Datum: elbow axis at mid-width; x forward, y left, z up. All in mm.

- Turns in a robot's upper-arm fork (inner faces y = ±65) and carries the rolling forearm.
- Left: reducer output at y = 54, pilot Ø76, twelve M4 and a Ø4 dowel on Ø57. The reducer's fixed housing, Ø90, reaches in to y = 57.5, and the heads of its M4 screws, on Ø102, to y = 62.
- Right: bearing 60 x 78 x 10, outer face at y = -62; cables enter through it.
- Roll axis at z = 50, along x. Reducer Ø84 on x = 160, body Ø64, twelve M3 on Ø74. Shaft seal 70 x 90 x 10 in front; the forearm starts at x = 205.
- Roll motor, 60 square and 94 long, flange at x = 93, 42 above the roll axis; fitted from outside, under a removable hood.
- A fixed stop with a Ø16 buffer reaches 9 into the right face at radius 53. With the forearm square to the upper arm, it stands behind the axis, 5° up; travel from there 190° up, 51° down.
- On the roof, at x = 128: a hose clamp's base, 16 x 46, with two M4 34 apart. Inside: a P-clip for the cables and an earth lug.
- Peak 137 N m at the elbow, 34 in roll. Dusty, IP54.
- 1,200 a year.

Two axes at right angles, a motor and a slack length of cable need a roomy shell. It is sand-cast in A356 round one core with 5 mm walls, and the seats are machined afterwards.

The sides stand at y = ±62, which leaves 3 mm to the fork and puts the bearing flush with the right face.

The top is open along a plane that rises 23° toward the front. Behind, this opens the way to the motor and its belt. In front, the casting stays a closed ring round the roll reducer and the seal, where stiffness matters. The reducer sits on a cross wall 10 mm thick, deep enough for its M3 threads.

The stop runs in a groove in the right face, 18 mm wide and 10 mm deep, so the buffer has 1 mm on each side and under its end. The groove's inner edge is at R44 and the bearing's seat at R39, so 5 mm of metal parts them. Both are 10 mm deep in a wall thickened to 14, which leaves 4 mm under them. The groove's ends let the buffer touch just outside the working range.

The model, in CadQuery:

```python
"""Elbow."""

import math
import cadquery as cq

PITCH = {2.5: 0.45, 3: 0.5, 4: 0.7, 5: 0.8, 6: 1.0, 12: 1.75}
CLEAR = {2.5: 2.9, 3: 3.4, 4: 4.5, 5: 5.5, 6: 6.6, 12: 13.5}
HEAD = {2.5: 4.5, 3: 5.5, 4: 7, 5: 8.5, 6: 10, 12: 18}
ELBOW_OFFSET = 50
WALL = 5
LEAD_IN = 0.5
PLAY = 0.04
FACING = 1.5  # what a cored seat is cast higher, to be spot-faced
GASKET_T = 0.5
FLIP = cq.Location((0, 0, 0), (1, 0, 0), 180)
CLIP_LEGS = 1.8
SHELF_T = 9
TERMINAL_T = 0.8
STAR_WASHER_T = 0.5
EARTH_BOSS_D = 11


class Screws:
    """Spots lie on the tapped face; the heads bear grip above it."""

    def __init__(self, spots, m, length, grip):
        self.spots, self.m, self.length, self.grip = spots, m, length, grip


def top(x, y, z):
    return cq.Location((x, y, z))


def under(x, y, z):
    return top(x, y, z) * FLIP


def left(x, y, z):
    return cq.Location((x, y, z), (1, 0, 0), -90)


def right(x, y, z):
    return cq.Location((x, y, z), (1, 0, 0), 90)


def front(x, y, z):
    return cq.Location((x, y, z), (0, 1, 0), 90)


def polar(radius, degrees):
    return radius * math.cos(math.radians(degrees)), radius * math.sin(math.radians(degrees))


def ring(at, pcd, count, start=0):
    return [at * top(*polar(pcd / 2, start + 360 * k / count), 0) for k in range(count)]


def pairs(*points):
    """Each point and its mirror image across the first axis' zero."""
    return [(s * a, b) for a, b in points for s in ((1, -1) if a else (1,))]


def raised(spots, height):
    return [spot * top(0, 0, height) for spot in spots]


def heads(screws):
    return raised(screws.spots, screws.grip)


def spot_faces(seats, d):
    """Flat-bottomed cuts down to these seats; they are masked, and stay bare metal."""
    return raised(seats, FACING + 0.5), d, FACING + 0.5


def zero_marks(*spots, depth=1):
    """Flat-bottomed dots on both sides of a joint, which stand in line in the zero pose."""
    return raised(spots, 1), 2, depth + 1


def thread_depth(screws):
    return screws.length - screws.grip + 2 * PITCH[screws.m]


def drill_depth(screws):
    return thread_depth(screws) + 2 * PITCH[screws.m]


R3_FLANGE, R3_PCD, R3_M, R3_BODY = 9, 102, 4, 90
R3_OUT_Z, R3_OUT_D, R3_OUT_PCD, R3_OUT_N, R3_OUT_M, R3_DOWEL = 21, 76, 57, 12, 4, 4
R4_OD, R4_FLANGE, R4_PCD, R4_N, R4_M, R4_BODY = 84, 7, 74, 12, 3, 64
PILOT_DEPTH = 2
DOWEL_PRESS = 0.02
BELT_PITCH, BELT_TEETH, DRIVEN_TEETH, DRIVER_TEETH = 3, 64, 40, 32  # HTD
BEARING_3_OD, BEARING_3_W = 78, 10
SEAL_4_OD, SEAL_4_W = 90, 10
GROWTH, WARMING = 10e-6, 50  # aluminium over steel, per K; and K over the shop's 20 C


def pitch_radius(teeth):
    return teeth * BELT_PITCH / (2 * math.pi)


def centres():
    """The distance between the pulleys at which the belt is tight."""
    length = BELT_TEETH * BELT_PITCH
    r1, r2, c = pitch_radius(DRIVEN_TEETH), pitch_radius(DRIVER_TEETH), length / 3
    for _ in range(20):
        a = math.asin((r1 - r2) / c)
        c = (length - r1 * (math.pi + 2 * a) - r2 * (math.pi - 2 * a)) / (2 * math.cos(a))
    return c


COVER_GRIP = 3 + GASKET_T
FORK_Y = 65
ARM_TOP_R = 72
SEAT_3_Y = 75
ELBOW_Y = 62
CLIP_REACH = 14
STOP_3_R, STOP_3_ANGLE = 53, 175
STOP_3_REACH, STOP_3_BUFFER = 12, 16
NOSE_X = 203
ELBOW_ROWS = [(-86, 50, 14, 82, 100, 36), (-78, 58, -12, 91, 110, 43), (-58, 61.5, -47, 98, 118, 46), (-20, ELBOW_Y, -63, 102, 124, 47), (20, ELBOW_Y, -56, 103, 126, 47),
              (62, ELBOW_Y, -30, 103, 126, 47), (104, ELBOW_Y, -17, 102, 125, 47), (134, 61, -12, 101, 120, 47), (NOSE_X, 57, -4, 95, 103, 46)]
ELBOW_CROWN = 3.5
HOOD_SLOPE = 23
HOOD_SEAM = cq.Location((0, 0, 80), (0, 1, 0), -HOOD_SLOPE)
HOOD_SCREWS = Screws([HOOD_SEAM * top(x, y, 0) for y, x in pairs((55, 0), (46, 97))], 4, 10, COVER_GRIP)
OUTPUT_3 = right(0, SEAT_3_Y, 0)
OUTPUT_3_Y = SEAT_3_Y - R3_OUT_Z
ELBOW_RELIEF_AT = left(0, ELBOW_Y + 1, 0)
ELBOW_RELIEF_D, ELBOW_RELIEF_DEPTH = R3_BODY + 3, ELBOW_Y + 1 - OUTPUT_3_Y - PILOT_DEPTH
HEADS_3_RELIEF_D = R3_PCD + HEAD[R3_M] + 3
HEADS_3_RELIEF_DEPTH = ELBOW_Y + 1 - (SEAT_3_Y - R3_FLANGE - R3_M - 2)  # 2 clear of the heads of reducer 3's screws
OUTPUT_3_SCREWS = Screws(ring(OUTPUT_3 * top(0, 0, R3_OUT_Z), R3_OUT_PCD, R3_OUT_N, 15), R3_OUT_M, 12, 7)
OUTPUT_3_FACES = spot_faces(heads(OUTPUT_3_SCREWS), 10)
OUTPUT_3_DOWEL = OUTPUT_3 * under(R3_OUT_PCD / 2, 0, R3_OUT_Z)
BEARING_3_AT = left(0, -ELBOW_Y, 0)
# The casting is warmed to take the ring, and still grips it at 70 C; the bearing's C4 play is more than the fit takes up.
BEARING_3_SEAT_D = round(BEARING_3_OD * (1 - GROWTH * WARMING), 2)
ELBOW_RANGE, STOP_GROOVE_W, STOP_GROOVE_DEPTH = (-190, 51), STOP_3_BUFFER + 2, STOP_3_REACH + 1 - FORK_Y + ELBOW_Y
STOP_GROOVE_ENDS = STOP_3_ANGLE + ELBOW_RANGE[0] + 0.5, STOP_3_ANGLE + ELBOW_RANGE[1] + 1  # the buffer meets them at -190.6 and 53 degrees
SEAT_4_X = 160
REDUCER_4 = front(SEAT_4_X, 0, ELBOW_OFFSET)
SCREWS_4 = Screws(ring(REDUCER_4, R4_PCD, R4_N, 180 / R4_N), R4_M, 12, R4_FLANGE)
MOTOR_4_X = 93
BRACKET_4_T = 4
MOTOR_4 = front(MOTOR_4_X, 0, ELBOW_OFFSET + centres())
BRACKET_4_SPOTS = [(x, y) for x in (3, 20) for y in (-38, 38)]
BRACKET_4_SCREWS = Screws([MOTOR_4 * under(x, y, BRACKET_4_T) for x, y in BRACKET_4_SPOTS], 4, 12, BRACKET_4_T)
BRACKET_4_FACES = spot_faces(BRACKET_4_SCREWS.spots, 18)
ELBOW_SHELF_X, ELBOW_SHELF_Z = -30, 39.7  # its clip holds the harness 1.5 below the roll axis, far enough back to spread the twist
ELBOW_CLIP_SCREW = Screws([top(ELBOW_SHELF_X, CLIP_REACH, ELBOW_SHELF_Z)], 5, 10, CLIP_LEGS)
ELBOW_EARTH = Screws([top(ELBOW_SHELF_X, 32, ELBOW_SHELF_Z + 1)], 4, 8, TERMINAL_T + STAR_WASHER_T)
ELBOW_EARTH_FACE = spot_faces(ELBOW_EARTH.spots, 13)
ELBOW_MARKS = zero_marks(left(ARM_TOP_R + 5, ELBOW_Y, 0), top(NOSE_X - 4, 0, ELBOW_ROWS[-1][4] + ELBOW_CROWN))
EYE_PAD_AT = top(128, 0, 128)
EYE_PAD_W, EYE_PAD_H, EYE_PAD_R, EYE_PAD_DEPTH = 22, 52, 6.5, 7
EYE_SCREWS = Screws([EYE_PAD_AT * top(0, y, -EYE_PAD_DEPTH) for y in (-17, 17)], 4, 8, 3)


def placed(body, spots):
    return cq.Workplane().newObject([body.val().moved(spot) for spot in spots])


def turned(profile):
    """The solid that a profile of (radius, z) sweeps about z."""
    return cq.Workplane("XZ").polyline(profile).close().revolve(360, (0, 0, 0), (0, 1, 0))


def bore(at, d, depth, lead=0):
    mouth = [(d / 2 + lead, 0), (d / 2, -lead)] if lead else [(d / 2, 0)]
    return placed(turned([(0, 0), *mouth, (d / 2, -depth), (0, -depth)]), [at])


def drill_shape(d, depth, thread=0, threaded=0):
    mouth = [(thread / 2, 0), (thread / 2, -threaded), (d / 2, -threaded)] if thread else [(d / 2, 0)]
    return turned([(0, 0), *mouth, (d / 2, -depth), (0, -depth - 0.3 * d)])


def pad(at, w, h, r, depth):
    """A block with rounded corners, from a place down against its z."""
    outline = cq.Sketch().rect(w, h).vertices().fillet(r)
    return cq.Workplane(cq.Plane(at)).placeSketch(outline).extrude(-depth)


def post(spots, d, length):
    """A cylinder from each of the places, along its z."""
    return placed(cq.Workplane().circle(d / 2).extrude(length), spots)


def block(x, y, z):
    return cq.Workplane().box(x[1] - x[0], y[1] - y[0], z[1] - z[0], centered=False).translate((x[0], y[0], z[0]))


def row_at(rows, x):
    """A section's sizes at x, on a curve through the rows that never overshoots them."""
    k = max(i for i, row in enumerate(rows[:-1]) if row[0] <= x or i == 0)

    def rate(i, j):
        return (rows[i + 1][j] - rows[i][j]) / (rows[i + 1][0] - rows[i][0])

    def slope(i, j):
        p, q = rate(max(i - 1, 0), j), rate(min(i, len(rows) - 2), j)
        return 2 * p * q / (p + q) if p * q > 0 else 0

    a, b = rows[k], rows[k + 1]
    h = b[0] - a[0]
    t = (x - a[0]) / h
    return [(1 + 2 * t) * (1 - t) ** 2 * a[j] + t * (1 - t) ** 2 * h * slope(k, j) + t * t * (3 - 2 * t) * b[j] + t * t * (t - 1) * h * slope(k + 1, j) for j in range(1, len(a))]


def elbow_section(x, wall):
    """Flat sides that lean in above the axis, a bevel up to the crowned top, and a keel for draft between rounded lower corners."""
    here, ahead = row_at(ELBOW_ROWS, x), row_at(ELBOW_ROWS, x + 1)
    w, z0, zs, zt, wt = (v + way * wall * min(math.hypot(1, n - v), 3 if way > 0 else 1.6) for v, n, way in zip(here, ahead, (-1, 1, -0.3, -1, -0.5)))
    a = [(0, z0 - 2.5), (w - 10, z0), (w - 2.8, z0 + 3.2), (w, z0 + 10), (w, 40), (w - 1.6, zs), (w - 2, zs + 2), (w - 3, zs + 4), (wt + 3.5, zt - 2.6), (wt + 1, zt - 0.8), (wt - 2, zt), (0, zt + ELBOW_CROWN)]
    b = [(-y, z) for y, z in a]
    return (
        cq.Workplane("YZ", origin=(x, 0, 0))
        .moveTo(*a[0])
        .lineTo(*a[1])
        .threePointArc(a[2], a[3])
        .lineTo(*a[4])
        .lineTo(*a[5])
        .threePointArc(a[6], a[7])
        .lineTo(*a[8])
        .threePointArc(a[9], a[10])
        .threePointArc(a[11], b[10])
        .threePointArc(b[9], b[8])
        .lineTo(*b[7])
        .threePointArc(b[6], b[5])
        .lineTo(*b[4])
        .lineTo(*b[3])
        .threePointArc(b[2], b[1])
        .close()
        .val()
    )


def elbow_body(wall, end):
    start = ELBOW_ROWS[0][0] + wall
    sections = [elbow_section(start + (end - start) * math.sin(math.pi / 2 * k / 17) ** 2, wall) for k in range(18)]
    return cq.Workplane(obj=cq.Solid.makeLoft(sections))


def elbow_skin():
    above_seam = cq.Workplane(cq.Plane(HOOD_SEAM)).rect(600, 300).extrude(200)
    return elbow_body(0, NOSE_X).cut(above_seam)


def elbow_room():
    room = (
        elbow_body(WALL, NOSE_X - SEAL_4_W - 2)
        .cut(block((SEAT_4_X - 10, SEAT_4_X + 2.5), (-70, 70), (-30, 130)))  # the wall that carries reducer 4
        .cut(post([left(0, OUTPUT_3_Y - OUTPUT_3_SCREWS.grip - FACING, 0)], R3_BODY + 12, 20))
        .cut(post([ELBOW_RELIEF_AT], HEADS_3_RELIEF_D + 2 * WALL, -HEADS_3_RELIEF_DEPTH - WALL))
        .cut(post([BEARING_3_AT], BEARING_3_OD + 14, BEARING_3_W + 4))
        .cut(post([BEARING_3_AT], 2 * (STOP_3_R + WALL) + STOP_GROOVE_W, STOP_GROOVE_DEPTH + 4))
        .cut(post(raised(BRACKET_4_SCREWS.spots, FACING), 13, -15))  # lugs for motor 4's bracket
    )
    for y in ((-70, -35), (35, 70)):
        room = room.cut(block((MOTOR_4_X + 6, MOTOR_4_X + 14), y, (68, 93)))
    for spot in HOOD_SCREWS.spots:
        side = math.copysign(10, spot.toTuple()[0][1])
        room = room.cut(pad(spot * top(0, side, 12), 12, 32, 5.9, 26))
    return (
        room
        .cut(pad(EYE_PAD_AT, EYE_PAD_W + 2 * WALL, EYE_PAD_H + 2 * WALL, EYE_PAD_R + WALL, EYE_PAD_DEPTH + WALL))  # the roof dips under the clamp base's seat
        .cut(post(EYE_SCREWS.spots, 3 * EYE_SCREWS.m, -drill_depth(EYE_SCREWS) - EYE_SCREWS.m))
        .cut(block((ELBOW_SHELF_X - 7, ELBOW_SHELF_X + 7), (-5, 70), (ELBOW_SHELF_Z - SHELF_T, ELBOW_SHELF_Z)))  # shelf for the harness clip and the earth screw
        .cut(post(raised(ELBOW_EARTH.spots, FACING), EARTH_BOSS_D, -2 - FACING))
        .union(block((MOTOR_4_X - 9, MOTOR_4_X + BRACKET_4_T + 9), (-33, 33), (100, 135)))
        .union(post([BEARING_3_AT * top(0, 0, -8)], BEARING_3_OD - 6, 30))
        .union(post([left(0, 40, 0)], 36, 30))
        .union(post([front(SEAT_4_X - 12, 0, ELBOW_OFFSET)], R4_BODY - 5, 20))
        .union(post([front(SEAT_4_X + 2.5, 0, ELBOW_OFFSET)], R4_OD - 3, 50))
    )


def stop_groove():
    """An arc-shaped slot with round ends, about the bearing's axis."""
    start, end = STOP_GROOVE_ENDS
    middle = (start + end) / 2
    inner, outer = STOP_3_R - STOP_GROOVE_W / 2, STOP_3_R + STOP_GROOVE_W / 2

    def tip(angle, way):
        (x, y), (dx, dy) = polar(STOP_3_R, angle), polar(STOP_GROOVE_W / 2, angle + way * 90)
        return x + dx, y + dy

    return (
        cq.Workplane(cq.Plane(BEARING_3_AT * FLIP))
        .moveTo(*polar(outer, start))
        .threePointArc(polar(outer, middle), polar(outer, end))
        .threePointArc(tip(end, 1), polar(inner, end))
        .threePointArc(polar(inner, middle), polar(inner, start))
        .threePointArc(tip(start, -1), polar(outer, start))
        .close()
        .extrude(STOP_GROOVE_DEPTH, both=True)
    )


elbow = (
    elbow_skin()
    .cut(elbow_room())
    .cut(bore(ELBOW_RELIEF_AT, HEADS_3_RELIEF_D, HEADS_3_RELIEF_DEPTH))
    .cut(bore(ELBOW_RELIEF_AT, ELBOW_RELIEF_D, ELBOW_RELIEF_DEPTH))
    .cut(bore(left(0, OUTPUT_3_Y + PILOT_DEPTH, 0), R3_OUT_D + PLAY, PILOT_DEPTH, LEAD_IN))
    .cut(bore(BEARING_3_AT * FLIP, BEARING_3_SEAT_D, BEARING_3_W, LEAD_IN))
    .cut(bore(front(NOSE_X, 0, ELBOW_OFFSET), SEAL_4_OD, SEAL_4_W, LEAD_IN))
    .cut(bore(front(NOSE_X - SEAL_4_W, 0, ELBOW_OFFSET), R4_OD + 2, NOSE_X - SEAL_4_W - SEAT_4_X))
    .cut(bore(REDUCER_4, R4_BODY + PLAY, 11, LEAD_IN))
    .cut(stop_groove())
    .cut(pad(EYE_PAD_AT, EYE_PAD_W, EYE_PAD_H, EYE_PAD_R, EYE_PAD_DEPTH))
)
for spots, d, depth in (OUTPUT_3_FACES, BRACKET_4_FACES, ELBOW_EARTH_FACE, ELBOW_MARKS):
    elbow = elbow.cut(post(spots, d, -depth))
elbow = elbow.cut(post(heads(OUTPUT_3_SCREWS), CLEAR[OUTPUT_3_SCREWS.m], -OUTPUT_3_SCREWS.grip - 0.5))
for s in (SCREWS_4, BRACKET_4_SCREWS, HOOD_SCREWS, EYE_SCREWS, ELBOW_CLIP_SCREW, ELBOW_EARTH):
    elbow = elbow.cut(placed(drill_shape(s.m - PITCH[s.m], drill_depth(s), s.m, thread_depth(s)), s.spots))
# Reamed through the wall of the link that a reducer drives.
elbow = elbow.cut(placed(drill_shape(R3_DOWEL - DOWEL_PRESS, OUTPUT_3_SCREWS.grip + FACING + 1), [OUTPUT_3_DOWEL]))

result = elbow
```
